In a toy quadcopter, something must press a flat battery onto the floor of its bay, so that it stays behind a low sill. The battery is 17 mm wide, weighs 6.8 g and slides in from the rear. Above it is a seat 10.4 mm wide and 9 long, sloping down toward the front at 8 degrees. The upright gap from seat to battery is 3.0 mm at the seat's rear edge and 1.7 mm at its front edge. To come out, the battery's tail is lifted by 2 degrees, which closes the rear of the gap by another 0.3 mm. The pouch must not be dented, and it may swell a little with age. Yearly need: 200,000.

The gap changes with every battery and every lift, so the part has to be a soft spring. It is a piece of self-adhesive foam, cut from strip on a steel-rule die and stuck to the seat by hand.

It measures 10 x 9 mm and so covers nearly the whole seat, which spreads the pressure over the pouch. The strip is 3 mm thick. At the rear edge it only just touches the battery, so the nose slides under without catching. At the front it is squeezed by about 1.3 mm, and that holds the battery down. The slope of the seat makes this wedge, so plain flat strip will do.

The corners are rounded to 1.5 mm, since sharp ones are the first to peel when the battery rubs past.

The model, in build123d:

```python
"""Battery pad."""

from build123d import *

PAD_SIZE = (10, 9, 3)
PAD_R = 1.5

with BuildPart() as pad:
    with BuildSketch():
        RectangleRounded(*PAD_SIZE[:2], PAD_R)
    extrude(amount=PAD_SIZE[2])

result = pad.part
```
